Where a cabinet's removable side panel meets its fixed end wall, something must back the joint and take the panel's screws. There are four such joints in each machine, and 240 parts a year.

- Both sheets are 1.5 thick, with their outer faces flush and a gap of 0.5 between their upright edges.
- The panel's three M4 screws enter from outside, 7 mm from the end wall's edge, 132 apart, the middle one at half height.
- The panel is 285 high, with flanges turned inward at top and bottom; their inside bend radius is 1.5.
- The end wall is flat for 28 mm from its edge, then curves.
- Inside, the floor's flange begins 27 mm from the end wall's edge, on the panel's side.
- The panel comes off for service, when nobody can reach behind it.
- Load: a hand leaning on the panel, 100 N.

The joint needs a flat backing and captive threads. A laser-cut strip of 1.5 mm DC01 gives both. It is spot welded inside the end wall, so the panel lies against the same plane and the outer faces come out flush.

The strip is 34 mm wide. 15 mm lie under the end wall's flat part, for the welds, and 19 mm reach past its edge to back the panel and close the gap to view.

Its length of 279 mm follows from the panel: 285 less two sheet thicknesses and two bend radii of 1.5 mm. A longer strip would ride on the bends and hold the panel off.

An M4 thread in 1.5 mm sheet would have only two turns. Three holes of 5.4 mm therefore take clinched M4 nuts, which stay put when the panel is off. The strip is powder coated with the end wall.

CAD program (build123d, mm):

```python
"""Seam strip.

The origin is on the middle screw's axis, in the face that lies against the sheets. x points toward the end wall,
whose edge is at x = 7; y runs along the joint, and z into the cabinet.
"""

import math
from dataclasses import dataclass
from functools import cache
from build123d import *

RIGHT, LEFT = Vector(1, 0, 0), Vector(-1, 0, 0)
BACK = Vector(0, 1, 0)
UP = Vector(0, 0, 1)
SIDES = (-1, 1)
CUT = Mode.SUBTRACT
CAP = "ISO4762"
BUTTON = "ISO7380"
SUNK = "ISO10642"
CAP_HEAD = {2.5: (4.5, 2), 3: (5.5, 2.5), 4: (7, 3), 5: (8.5, 4), 6: (10, 5), 8: (13, 6)}  # across, key
BUTTON_HEAD = {3: (5.7, 2), 4: (7.6, 2.5), 5: (9.5, 3)}
CLINCH = {3: (4.2, 6.3, 1.5), 4: (5.4, 7.9, 2)}  # self-clinching nuts: hole, across, high
CLINCH_HOLE = {d: sizes[0] for d, sizes in CLINCH.items()}
WIDTH = 585
SKIN = 1.5
BOTTOM, TOP = 65, 350
SIDE_X = WIDTH / 2
PANEL_SCREW_Y = 315
PANEL_SCREW_PITCH = 132
MID_Z = (BOTTOM + TOP) / 2
STRIP_IN, STRIP_OUT, STRIP_H = 12, 22, 279


def about(middle, size):
    """The two ends of a size that is centred on middle."""
    return middle - size / 2, middle + size / 2


def row(middle, pitch, count):
    return [middle + pitch * (k - (count - 1) / 2) for k in range(count)]


def polar(radius, angle):
    return radius * math.cos(math.radians(angle)), radius * math.sin(math.radians(angle))


def circle_of(diameter, angles=(45, 135, 225, 315)):
    return [polar(diameter / 2, a) for a in angles]


def facing(point, way, across=None):
    """A place whose z axis points along way."""
    return Plane(origin=point, z_dir=way, x_dir=across or (BACK if abs(way.X) > 0.5 else RIGHT)).location


def boss(points, way, diameter, length, mode=Mode.ADD):
    with Locations(*[facing(p, way) for p in points]):
        Cylinder(diameter / 2, length, align=(Align.CENTER, Align.CENTER, Align.MIN), mode=mode)


def bore(points, way, diameter, depth):
    boss(points, way, diameter, depth, CUT)


def outline(*corners):
    """A sketch through corners (u, v), rounded where a radius follows."""
    with BuildSketch(mode=Mode.PRIVATE) as shape:
        Polygon(*[c[:2] for c in corners], align=None)
        for u, v, radius in (c for c in corners if len(c) == 3):
            fillet(shape.vertices().sort_by_distance((u, v, 0))[0], radius)
    return shape.sketch


def window(u, v, radius):
    return outline((u[0], v[0], radius), (u[1], v[0], radius), (u[1], v[1], radius), (u[0], v[1], radius))


def hexagon(flats):
    return outline(*circle_of(flats / math.cos(math.radians(30)), range(0, 360, 60)))


def prism(sketch, axis, span, mode=Mode.ADD):
    """Extrudes a sketch along "X" (drawn in y, z), "Y" (x, z) or "Z" (x, y)."""
    plane, way = {"X": (Plane.YZ, RIGHT), "Y": (Plane.XZ, BACK), "Z": (Plane.XY, UP)}[axis]
    extrude(Pos(way * min(span)) * (plane * sketch), amount=abs(span[1] - span[0]), dir=way, mode=mode)


def turned(*corners, mode=Mode.ADD):
    """Revolves corners (radius, z) about z."""
    revolve(Plane.XZ * outline(*corners), Axis.Z, mode=mode)


@dataclass
class Screws:
    """Like screws that do one job: the way their shanks point, and the seats of their heads in the machine."""
    name: str
    standard: str
    d: float
    length: float
    way: Vector
    seats: list

    def seen_from(self, at):
        """Seats and way in the coordinates of the piece that lies at this place."""
        plane = Plane(at)
        return [plane.to_local_coords(Vector(p)) for p in self.seats], plane.to_local_coords(plane.origin + self.way)

    def copies(self):
        return [facing(p, -self.way) * make_screw(self.standard, self.d, self.length) for p in self.seats]

    @property
    def names(self):
        return [f"{self.name}-{k + 1}" for k in range(len(self.seats))]


RIGHT_PANEL_SCREWS, LEFT_PANEL_SCREWS = (
    Screws(f"{hand} panel screw", BUTTON, 4, 8, LEFT * s, [(s * SIDE_X, e * PANEL_SCREW_Y, z) for e in SIDES for z in row(MID_Z, PANEL_SCREW_PITCH, 3)])
    for hand, s in (("Right", 1), ("Left", -1)))


@cache
def make_screw(standard, d, length):
    r, lead = d / 2, min(0.12 * d, 0.6)
    shank = [(0, -length), (r - lead, -length), (r, lead - length)]
    with BuildPart() as screw:
        if standard == CAP:
            (head, key), top = CAP_HEAD[d], d
            turned(*shank, (r, 0), (head / 2, 0), (head / 2, 0.9 * top), (0.45 * head, top), (0, top))
        elif standard == BUTTON:
            (head, key), top = BUTTON_HEAD[d], 0.55 * d
            with BuildSketch(Plane.XZ):
                with BuildLine():
                    Polyline((0.62 * key, top), (0, top), *shank, (r, 0), (head / 2, 0), (head / 2, 0.15 * top))
                    RadiusArc((0.62 * key, top), (head / 2, 0.15 * top), 0.55 * head)
                make_face()
            revolve(axis=Axis.Z)
        elif standard == SUNK:
            key, top = BUTTON_HEAD[d][1], 0
            turned(*shank, (r, -0.62 * d), (1.12 * d, 0), (0, 0))
        else:
            key, top = d / 2, 0
            turned(*shank, (r, 0), (0, 0))
        prism(hexagon(key), "Z", (top - d * (0.55 if standard == CAP else 0.35), top), CUT)
    return screw.part


@cache
def make_seam_strip():
    with BuildPart() as strip:
        prism(window((-STRIP_IN, STRIP_OUT), about(0, STRIP_H), 2), "Z", (0, SKIN))
        bore([(0, v, 0) for v in row(0, PANEL_SCREW_PITCH, 3)], UP, CLINCH_HOLE[RIGHT_PANEL_SCREWS.d], SKIN)
    return strip.part


result = make_seam_strip()
```
